A spring balancer helps to carry a robot's arm. Its rod is pulled out of a barrel as the arm leans forward and squeezes the springs through a piston.

Measured from the rod's lower end, where a pivot eye butts against it:
- The piston's seat is at 715 mm, and the rod's upper end bears there. The piston has a 17.5 mm screw hole and centres a 30 mm rod.
- The eye has an M16 thread, 34 mm deep.
- In between, the rod slides through a 30 mm sintered bronze bush and a rubber wiper. Stroke: 250 mm.

Pull rises to 10.1 kN at full stroke. Both ends of the balancer are pivoted, so side load is small. The rod's outer part is exposed to cement dust, and the bush gets grease now and then. 300 are needed a year.

The strength needed is modest; the surface matters more, because dust on a soft rod would wear both bush and wiper. I saw C45 round bar slightly long, face both ends square to 715 mm, grind it and chrome it hard.

Grinding stops at 29.94 mm. The chrome brings it up to a 30 f7 fit, which leaves about 0.05 mm of play in the bush. The rod keeps one diameter between its lead-ins, so it can be ground right through and could slide in from either side. A sharp 30 mm end would cut the wiper's lip, which measures only 29.4 mm before the rod stretches it. So each end has a 20° lead-in, 2 mm long and down to 28.5 mm, turned and smoothed ahead of the chrome.

Each end has an M16 thread, 34 mm deep. One takes the piston's screw, the other a stud that joins the eye. Around the thread 704 − 201 = 503 mm² remain, so 10.1 kN gives 20 MPa. Both joints pull up against the rod's flat ends, which set the length.

CAD program (build123d, mm):

```python
"""Balancer rod."""

import math
from collections import namedtuple
from build123d import *

STOCK = 4
LEAD_IN = 1
PITCH = {3: 0.5, 4: 0.7, 5: 0.8, 6: 1, 8: 1.25, 10: 1.5, 12: 1.75, 16: 2, 20: 2.5}
PISTON_ROD = 30
PISTON_ROD_L = 715
ROD_GROUND = PISTON_ROD - 0.06  # before its chrome, which brings it to f7; it then has 0.05 of play in the bush, which is pressed in on a sizing mandrel
NOSE = 2  # length of the 20 degree lead-in at each end, which starts below the wiper's free lip of 29.4
UP = Vector(0, 0, 1)
DOWN = Vector(0, 0, -1)
FRONT = Vector(1, 0, 0)
LEFT = Vector(0, 1, 0)


def polar(r, angle):
    return Vector(r * math.cos(math.radians(angle)), r * math.sin(math.radians(angle)))


def corners(*points):
    """A polygon of (x, y) or (x, y, corner radius)."""
    turns = []
    for a, b, c in zip(points[-1:] + points[:-1], points, points[1:] + points[:1]):
        tip, r = Vector(b[:2]), b[2] if len(b) > 2 else 0
        u, v = (Vector(a[:2]) - tip).normalized(), (Vector(c[:2]) - tip).normalized()
        half = math.radians(u.get_angle(v)) / 2
        turns.append((tip + u * r / math.tan(half), tip + (u + v).normalized() * (r / math.sin(half) - r), tip + v * r / math.tan(half)) if r else (tip,))
    edges = []
    for turn, following in zip(turns, turns[1:] + turns[:1]):
        edges += [Edge.make_three_point_arc(*turn)] if len(turn) == 3 else []
        edges.append(Edge.make_line(turn[-1], following[0]))
    return Face(Wire(edges))


def belt(*circles):
    """The outline that a taut belt takes, anticlockwise round circles (x, y, r); a negative r is a hollow."""
    runs = []
    for (x0, y0, r0), (x1, y1, r1) in zip(circles, circles[1:] + circles[:1]):
        side = math.degrees(math.atan2(y1 - y0, x1 - x0) + math.asin((r0 - r1) / math.hypot(x1 - x0, y1 - y0))) - 90
        runs.append((Vector(x0, y0) + polar(r0, side), Vector(x1, y1) + polar(r1, side)))
    edges = []
    for (a, b), (c, _) in zip(runs, runs[1:] + runs[:1]):
        edges += [Edge.make_line(a, b), Edge.make_tangent_arc(b, b - a, c)]
    return Face(Wire(edges))


def spun(*points):
    """A body of revolution about Z from (radius, height) or (radius, height, corner radius)."""
    with BuildPart() as body:
        revolve(Plane.XZ * corners(*points), Axis.Z)
    return body.part


Cut = namedtuple("Cut", "kind way spots d depth more")


def facing(spot, way):
    """The plane through a point that looks along way."""
    across = LEFT if abs(way.X) > 0.9 else FRONT
    return Plane(spot, x_dir=across - way * across.dot(way), z_dir=way)


def feature(kind, way, spots, d, depth, **more):
    return Cut(kind, way, [Vector(s) for s in (spots if isinstance(spots, list) else [spots])], d, depth, more)


def tapped(way, spots, size, depth):
    return feature("tap", way, spots, size, depth)


def tap_drill(size):
    return {8: 6.8, 12: 10.2}.get(size, size - PITCH[size])


def cutter_room(cut):
    """What one cut takes away, with its mouth at the origin."""
    r, deep, point = cut.d / 2, cut.depth, math.tan(math.radians(20))
    if cut.kind == "window":
        (length, width), above = cut.more["size"], cut.more["stock"]
        with BuildPart() as room:
            with BuildSketch(Plane.XY.offset(above)):
                SlotOverall(length, width) if cut.d == width else RectangleRounded(length, width, r)
            extrude(amount=-above - deep)
        return room.part
    if cut.kind == "keyseat":
        return plate(belt(*[(0, side * (cut.more["length"] / 2 - r), r) for side in (-1, 1)]).moved(Pos(0, 0, -deep)), deep)
    if cut.kind == "centre":
        return spun((0, 0), (r, 0), (0, -deep))
    if cut.kind == "spigot":
        return spun((r - LEAD_IN, 0), (r, -LEAD_IN), (r, -deep), (cut.more["outer"] / 2, -deep), (cut.more["outer"] / 2, 0))
    if cut.kind == "face":
        side = [(r, deep + 2 * STOCK), (r, 0), (0, 0)]
    elif cut.kind == "seat" and cut.more["lead"]:
        side = [(r + LEAD_IN, 0), (r, -LEAD_IN)] + ([(r, LEAD_IN - deep), (r + LEAD_IN, -deep)] if cut.more["through"] else [(r, -deep)]) + [(0, -deep)]
    elif cut.kind == "edge":  # of a round opening
        side = [(r + 2 * deep, deep), (r - deep, -2 * deep), (0, -2 * deep)]
    elif cut.kind == "groove":
        side = [(r, -deep), (r, -deep - cut.more["width"]), (0, -deep - cut.more["width"])]
    elif cut.kind == "tap":
        core, floor = tap_drill(cut.d) / 2, -deep - 3 * PITCH[cut.d]
        side = [(r, 0), (r, -deep), (core, -deep), (core, floor), (0, floor - core * point)]
    elif cut.kind == "ream":
        side = [(r, 0), (r, -deep), (r - 0.04, -deep), (r - 0.04, -deep - 2), (0, -deep - 2 - r * point)]
    elif "countersink" in cut.more:
        rim = cut.more["countersink"] / 2
        side = [(rim + 0.5, 0.5), (r, r - rim), (r, -deep), (0, -deep - r * point)]
    else:
        side = [(r, 0), (r, -deep), (0, -deep - r * point * (cut.kind == "drill"))]
    return spun((0, side[0][1]), *side)


def machine(cuts):
    """Takes the cuts out of the part that is being built."""
    rooms = [facing(spot, cut.way).location * room for cut in cuts for room in [cutter_room(cut)] for spot in cut.spots]
    if rooms:
        add(rooms, mode=Mode.SUBTRACT)


PISTON_ROD_HOLES = [tapped(way, (0, 0, z), 16, 34) for way, z in ((DOWN, 0), (UP, PISTON_ROD_L))]


def plate(flat, thickness, cuts=()):
    with BuildPart() as piece:
        extrude(flat, thickness, dir=UP)
        machine(cuts)
    return piece.part


outer = ROD_GROUND
tip = outer - 2 * NOSE * math.tan(math.radians(20))
length = PISTON_ROD_L
cuts = PISTON_ROD_HOLES

with BuildPart() as piece:
    add(spun((0, 0), (tip / 2, 0), (outer / 2, NOSE), (outer / 2, length - NOSE), (tip / 2, length), (0, length)))
    machine(cuts)

result = piece.part
```
